Inside a robot's elbow joint a cable bundle 13 mm thick is coiled like a clock spring. This part holds the coil's still end. Origin: elbow axis at the arm's mid-plane, y along the axis, z up the arm; mm.

- It is fixed to the arm's side plate, which has a Ø73 window to y −58 and a rim at y −60 with M3 threads at (±47, 6).
- From there the bundle passes through a turning liner of 46.6 bore, which ends at y −33.5. It must not rub on that bore.
- At y −24 the bundle makes a fixed half turn of radius 18.5 about (−2.8, −9.4), then runs into the free coil.
- It is gripped there by two cable ties, 4.8 wide, which must be tightened from outside.
- The coil pulls with up to 0.3 N m, over 170° of travel, for years.
- 400 a year.

Bridge, tube and post in one piece, with slots across them, would need a costly mould. At 400 a year I print it in PA12 powder, with the tube upright.

A bridge 2.5 thick sits in the window with 0.4 of play, and two ears reach over the rim to the screws. From it a tube of 44 runs through the liner with (46.6 − 44) / 2 = 1.3 clear all round, so the cables inside it don't rub on the turning liner. Its wall is 1.5.

The post beyond the tube is 24 across, which puts the middle of a 13 mm bundle at (24 + 13) / 2 = 18.5. It is hollow with a 1.7 wall and open to the outside. Each tie passes through a slot in that wall and round the bundle, and its head lies inside, where pliers reach it. The edges at the post's tip are rounded to spare the bundle.

The part in OpenSCAD (millimetres):

```openscad
/*
J3 cable post. Printed: a bridge piloted in the cheek's window, a tube that takes the bundle through the turning journal, and a hollow post through which its ties are drawn tight.

J3 is the elbow. Its axis lies at z = 215 here, not at the origin.
*/

$fn = 144;
eps = 0.01;

UPPER_ARM = 215;
J3_UP = 95;
J3_DOWN = 75;
WALL = 5;
LEAD = 0.5;  // lead-in of bores and spigots
CLEAR_M3 = 3.4;
J3_BEARING = [60, 78, 10];
TIE = [4.8, 1.2];  // the ties' width and thickness
TOP_END = 58;
CHEEK_OUT = 60;
ELBOW_HALF = 40;
// across the bundle; radius and centre halfway through J3's travel; levels
COIL = 13;
COIL_RADIUS = 27;
COIL_AT = [3, -4.5];
COIL_ENDS = [-24, 5.5];
COIL_ROOT = 210;
J3_POST = 24;
J3_POST_WALL = 1.7;
J3_POST_TIES = [8, 98];
// across the post's tube; its bridge's thickness; length, width and thickness of its ears
J3_TUBE = 44;
J3_BRIDGE = 2.5;
J3_EAR = [23, 14, 4];
J3_POST_SCREWS = [for (x = [-47, 47]) [x, UPPER_ARM + 6]];
LINER_SEAT = WALL - ELBOW_HALF;
// the tube's wall, and the play given to the pilot and the screw holes
PRINT_WALL = 1.5;
PRINT_PLAY = 0.4;

function polar(r, angle) = r * [cos(angle), sin(angle)];

function shifted(spot, centre, turn = 0) =
    centre + [spot.x * cos(turn) - spot.y * sin(turn), spot.x * sin(turn) + spot.y * cos(turn)];

// An arc's points, without the last one.
function arc(centre, r, from, to, n = $fn / 2) =
    [for (i = [0 : n - 1]) centre + polar(r, from + (to - from) * i / n)];

J3_AT = [0, UPPER_ARM];
J3_HALFWAY = (J3_UP - J3_DOWN) / 2;
WRAP = (J3_POST + COIL) / 2;
J3_POST_AT = shifted(shifted([COIL_RADIUS - WRAP, 0], COIL_AT, COIL_ROOT), J3_AT, J3_HALFWAY);

long = J3_EAR[0];
wide = J3_EAR[1];
thick = J3_EAR[2];
face = 2 - CHEEK_OUT;
end = LINER_SEAT;
top = COIL_ENDS[0] + COIL / 2;
pilot = (J3_BEARING[1] - 5 - PRINT_PLAY) / 2;
tube = J3_TUBE / 2;

module oblong(u0, u1, v0, v1, radius) {
    offset(r = radius)
        translate([u0 + radius, v0 + radius])
            square([u1 - u0 - 2 * radius, v1 - v0 - 2 * radius]);
}

// A side outline (x, z), drawn from y0 up to y1.
module slab(y0, y1) {
    translate([0, y1, 0]) rotate([90, 0, 0]) linear_extrude(y1 - y0) children();
}

// A half section (radius, level), turned about an axis along y.
module turned(spot, profile) {
    translate([spot.x, 0, spot.y]) rotate([-90, 0, 0]) rotate_extrude() polygon(profile);
}

// The bundle's way through the tube, beside the post, with a rounded mouth.
module way() {
    corner = 2;
    bore = tube - PRINT_WALL;
    r = J3_POST / 2;
    p = J3_POST_AT - J3_AT;
    d = norm(p);
    a = atan2(p.y, p.x);
    // directions of the rounded corners' centres, seen from the tube's axis and from the post's
    b = acos((pow(bore - corner, 2) + d * d - pow(r + corner, 2)) / (2 * d * (bore - corner)));
    g = atan2((bore - corner) * sin(b), (bore - corner) * cos(b) - d);

    // level, and how much wider the way is there
    sections = [
        [face - eps, LEAD],
        for (t = [0 : 10 : 90]) [face + LEAD * (1 - cos(t)), LEAD * (1 - sin(t))],
        [end + eps, 0]
    ];
    rings = [for (s = sections) concat(
        arc(J3_AT, bore + s[1], a + b, a + 360 - b),
        arc(J3_AT + polar(bore - corner, a - b), corner + s[1], a - b, a + 180 - g),
        arc(J3_POST_AT, r - s[1], a + 360 - g, a + g),
        arc(J3_AT + polar(bore - corner, a + b), corner + s[1], a + 180 + g, a + 360 + b)
    )];
    n = len(rings[0]);
    m = len(rings);
    polyhedron(
        points = [for (k = [0 : m - 1]) for (q = rings[k]) [q.x, sections[k][0], q.y]],
        faces = concat(
            [[for (i = [n - 1 : -1 : 0]) i]],
            [for (k = [0 : m - 2]) for (i = [0 : n - 1])
                [k * n + i, k * n + (i + 1) % n, (k + 1) * n + (i + 1) % n, (k + 1) * n + i]],
            [[for (i = [0 : n - 1]) (m - 1) * n + i]]
        ),
        convexity = 6
    );
}

module bridge_and_tube() {
    intersection() {
        turned(J3_AT, [
            [0, face], [pilot, face],
            [pilot, face + J3_BRIDGE - LEAD], [pilot - LEAD, face + J3_BRIDGE],
            [tube, face + J3_BRIDGE],
            [tube, end - LEAD], [tube - LEAD, end],
            [0, end]
        ]);
        translate([-TOP_END, face - 1, UPPER_ARM - tube - 2])
            cube([2 * TOP_END, end - face + 2, 2 * (tube + 2)]);
    }
}

module post_outside() {
    r = J3_POST / 2;
    turned(J3_POST_AT, [
        [0, end - eps], [r, end - eps],
        for (t = [0 : 10 : 90]) [r - LEAD + LEAD * cos(t), top - LEAD + LEAD * sin(t)],
        [0, top]
    ]);
}

module post_bore() {
    r = J3_POST / 2 - J3_POST_WALL;
    turned(J3_POST_AT, [
        [0, face - eps], [r + LEAD, face - eps],
        for (t = [0 : 10 : 90]) [r + LEAD * (1 - sin(t)), face + LEAD * (1 - cos(t))],
        for (t = [90 : -10 : 0]) [r + LEAD * (1 - sin(t)), top - LEAD * (1 - cos(t))],
        [r + LEAD, top + eps], [0, top + eps]
    ]);
}

module ear(spot) {
    difference() {
        translate([spot.x, 0, spot.y]) rotate([0, spot.x > 0 ? 180 : 0, 0]) translate([-4, 0, 0]) {
            slab(-CHEEK_OUT - thick, -CHEEK_OUT)
                oblong(0, long, -wide / 2, wide / 2, 2);
            slab(-CHEEK_OUT - eps, face + eps)
                oblong(long - 5, long, -wide / 2, wide / 2, 2);
        }
        translate([spot.x, -CHEEK_OUT + eps, spot.y]) rotate([90, 0, 0])
            cylinder(d = CLEAR_M3 + PRINT_PLAY, h = thick + 2 * eps);
    }
}

// Each tie passes through the wall on one side of the bundle, and over the wall's end on the other.
module tie_slots() {
    for (turn = J3_POST_TIES)
        translate([J3_POST_AT.x, COIL_ENDS[0], J3_POST_AT.y])
            rotate([90, 0, 0]) rotate([0, 0, COIL_ROOT + J3_HALFWAY + turn]) rotate([90, 0, 0])
                translate([J3_POST / 2 - 4.5, COIL / 2 - 0.2, -TIE[0] / 2 - 0.3])
                    cube([WRAP + 5 - (J3_POST / 2 - 4.5), 2.4, TIE[0] + 0.6]);
}

difference() {
    union() {
        difference() {
            bridge_and_tube();
            way();
        }
        post_outside();
        for (spot = J3_POST_SCREWS) ear(spot);
    }
    post_bore();
    tie_slots();
}
```
